A small float sits on the supply cable of a pool robot and keeps the cable up near the machine. Two of these halves form its shell.

- The cable is 10 mm thick and already has its plugs on, so the shell must close round it.
- Inside lies a slit foam core, 33.5 mm across and 62 mm long, which provides the lift even when water gets in.
- The float must not slide along the cable.
- Both halves are the same piece, and the joint is permanent.
- It lies in sun and pool water, is knocked against the pool's edge and must not catch on it.
- 30,000 halves a year.

The two halves must be one piece, so whatever one side of the seam has, the other side must receive. I put a 58 mm tongue and a 20 mm tab on one edge, and the matching step and notch on the other. Turned over, each half locates its twin along the cable, but only one way across it: both tongues lie inside the twin's wall and stop the same sideways shift, and nothing stops the opposite one. The welding nest must therefore hold both halves by their 38 mm outside, so that the seam comes out flush and has no edge to catch. ABS welds well and takes knocks, but needs a UV-stabilised grade for the sun.

The shell is 88 mm long and 38 mm across with a 2.5 mm wall. Its 33 mm bore squeezes the 33.5 mm core slightly, so the core does not rattle. The ends are rounded to 13 mm and slide over the pool's edge.

The cable holes are 9 mm. Over 2.5 mm of wall at each end they pinch a 10 mm jacket by 1 mm and a 9.7 mm one still by 0.7 mm. Holes of 9.8 mm would pinch the 10 mm jacket by only 0.2 mm. A jacket of this size varies by as much, so on a thin cable the float would have no grip and could slide. The welding nest must also press the halves shut against the jacket. The seam lies on the parting plane, so the half needs no slides.

The part in CadQuery (millimetres):

```python
"""Capsule half."""

import cadquery as cq

THIN = 2.5
DRAFT = 1.0
CABLE_D = 10
CAPSULE_D = 38
CAPSULE_L = 88
CAPSULE_TONGUE = 58
CAPSULE_GRIP = CABLE_D - 1  # pinches a thin jacket too
CAPSULE_TAB = (20, 4)
X = cq.Vector(1, 0, 0)
Z = cq.Vector(0, 0, 1)


def rod(x, d, length):
    """A round boss or core pin along X, d across."""
    return cq.Workplane("YZ", origin=(x, 0, 0)).circle(d / 2).extrude(length)


def pad(at, way, w, h, length):
    """A rectangular boss, rib or pocket that narrows along its way; w lies along X."""
    return cq.Workplane(cq.Plane(at, X, way)).rect(w, h).extrude(length, taper=DRAFT)


def capsule_body(inset):
    x = CAPSULE_L / 2 - inset
    y = CAPSULE_D / 2 - inset
    r = 13 - inset
    return (
        cq.Workplane("XY")
        .moveTo(-x, 0)
        .lineTo(-x, y - r)
        .tangentArcPoint((r, r))
        .lineTo(x - r, y)
        .tangentArcPoint((r, -r))
        .lineTo(x, 0)
        .close()
        .revolve(180, (0, 0, 0), (1, 0, 0))
    )


def capsule_notch():
    return pad((0, -CAPSULE_D / 2, 0), Z, CAPSULE_TAB[0] + 0.6, 8, CAPSULE_TAB[1] + 0.2)


bore = CAPSULE_D / 2 - THIN
tongue = pad((0, bore + 0.6, 0), -Z, CAPSULE_TONGUE, 1.2, 1.6)
tab = pad((0, bore + THIN, 0), -Z, CAPSULE_TAB[0], 2 * THIN, CAPSULE_TAB[1]).intersect(
    rod(-CAPSULE_L / 2, CAPSULE_D, CAPSULE_L)
)
step = pad((0, -bore, 0), Z, CAPSULE_TONGUE + 0.2, 2.4, 1.7)

result = (
    capsule_body(0)
    .cut(capsule_body(THIN))
    .cut(rod(-CAPSULE_L, CAPSULE_GRIP, 2 * CAPSULE_L))
    .union(tongue)  # a tongue on one side meets the step on the other
    .union(tab)  # and a tab its notch
    .cut(step)
    .cut(capsule_notch())
)
```
